- Stopper for the filling hole of a small water tank in a mopping robot. The user pulls and pushes it by hand at each filling.
- Hole: 16 across and 2 deep, in rigid plastic. Above it is a round recess, 24.4 across and 2 deep, and a lid closes 0.3 above the recess's edge.
- The tank is about 18 deep inside, and nothing stands under the hole for 10 mm.
- A pump draws water out at up to 80 ml a minute, in pulses, so air must get in.
- No water may run out when the tank is carried level or turned upside down for a moment.
- Tap water, some with floor cleaner. 300,000 a year.

The plug has to seal by hand pressure and still breathe. Silicone stays soft and stands water and cleaner.

Its body is 16.8 across, 0.8 more than the hole. It is hollow from above, with a wall of 2.2, so that it gives way inward as it goes in. A bevel at the bottom finds the hole. The 22 mm flange, 1.6 thick, rests in the recess and stays below its edge, clear of the lid.

Flange and hollow alone would give the user nothing to pull: the flange lies flat in the recess with only 1.2 mm round it, and the hollow is smooth and too narrow for finger and thumb. So a tongue 6 wide, 1.2 thick and 10 tall stands on the hollow's floor, its root 4 mm from the middle. It rises 5.9 above the flange, and folds down into the hollow under the lid. Its tip leans 2 toward the middle, so that the lid doesn't fold it outward: over the flange only 0.7 is free, and the tongue would hold the lid up. Folded, it springs up against the lid, clear of the air hole in the floor. It is soft enough to slip out of its slanting slot in the mould.

Air enters through a 0.5 mm hole in the floor. Surface tension holds back 4 x 0.072 / 0.0005 = 576 Pa there, or 59 mm of water, and perhaps half of that with floor cleaner, against a tank 18 deep. A full tank stood on its edge can have more than that over the hole, and may drip. The part is pressed, and parted at the flange so that no flash crosses the sealing band.

CAD program (CadQuery, mm):

```python
"""Fill plug."""

import cadquery as cq

plug = (
    cq.Workplane("XZ")
    .polyline([(0, -2.5), (6.2, -2.5), (6.2, 1.6), (11, 1.6), (11, 0), (8.4, 0), (8.4, -3.4), (7.4, -4.2), (0, -4.2)])
    .close()
    .revolve(360, (0, 0), (0, 1))
)

# pull tongue, drawn free; it leans inward, so that the lid folds it into the hollow
tongue = (
    cq.Workplane("XZ")
    .polyline([(-4.7, -3), (-3.5, -3), (-1.4, 7.5), (-2.6, 7.5)])
    .close()
    .extrude(3, both=True)
)

# lets air in as the pump draws; holds water back while the tank lies flat, either way up
vent = cq.Workplane("XY").workplane(offset=-4.2).circle(0.5 / 2).extrude(4.2)

result = plug.union(tongue).cut(vent)
```
